A flat three-wire lead, 4.2 x 1.4 mm, leaves a servo through the end wall of its plastic case. We need the seal that guards it there. Customers bend the lead sharply and tug it with up to 20 N, and the wires end in solder joints just inside.

The wall is 1.1 mm thick. Its opening is a notch 5.8 mm wide and 2.4 mm high, closed from above by the second half of the case when the screws go in. The wires pass through the notch's centre.

Inside, 1.3 mm behind the wall, is the edge of a circuit board with a 5 mm gap for the wires. The case floor lies 1.9 mm below the wires' centre. Outside, 4 mm of projection is acceptable.

Dust must stay out. 200,000 a year.

The seal has to grip, bend and fill a gap, which calls for an elastomer; TPE can be injection moulded at this volume. The wires run through a slot of their own size.

The neck is 2.7 mm thick in a notch 2.4 mm high. Closing the case takes those 0.3 mm out of the 1.3 mm of rubber above and below the wires, a squeeze of 23%, which grips the lead and shuts out dust.

Behind the wall a flange, 9 x 4.4 mm and 1.05 mm thick, is too big for the notch, so a pull cannot draw it out. The board's edge, 0.2 mm behind it, stops it from being pushed in. It sits 0.4 mm above the wires' centre to clear the floor. How much of the 20 N still reaches the solder has to be tested.

Outside, a 3 mm tapered nose spreads the bend, so the wires do not kink at the wall.

The model, in build123d:

```python
"""Grommet. X is 0 at the outside of the end wall, and the wires lie in the plane Z = 0."""

from build123d import *

LOWER_SEAM = 4.2
WALL = 1.1
WIRE_D, LEAD_Z = 1.4, 3
GROMMET_WIDTH, GROMMET_THICK, GROMMET_OUT, GROMMET_TAPER, GROMMET_CORNER = 7, 4, 3, 8, 1
NECK_LENGTH, NECK_WIDTH, NECK_THICK = WALL + 0.05, 5.8, 2 * (LOWER_SEAM - LEAD_Z)
FLANGE, FLANGE_RISE = (1.05, 9, 4.4), 0.4  # the flange is caught between the end wall and the board's edge
NECK_SQUEEZE = 0.3  # closing the case squeezes the rubber 23% onto the lead

with BuildPart() as grommet:
    with BuildSketch(Plane.YZ):
        RectangleRounded(GROMMET_WIDTH, GROMMET_THICK, GROMMET_CORNER)
    extrude(amount=-GROMMET_OUT, taper=GROMMET_TAPER)
    fillet(grommet.edges().group_by(Axis.X)[0], 0.4)
    with BuildSketch(Plane.YZ):
        RectangleRounded(NECK_WIDTH, NECK_THICK + NECK_SQUEEZE, 0.3)
    extrude(amount=NECK_LENGTH)
    with BuildSketch(Plane.YZ.offset(NECK_LENGTH)):
        with Locations((0, FLANGE_RISE)):
            RectangleRounded(*FLANGE[1:], 0.5)
    extrude(amount=FLANGE[0])
    with BuildSketch(Plane.YZ):
        SlotOverall(3 * WIRE_D, WIRE_D)
    extrude(amount=GROMMET_OUT + 1, both=True, mode=Mode.SUBTRACT)

result = grommet.part
```
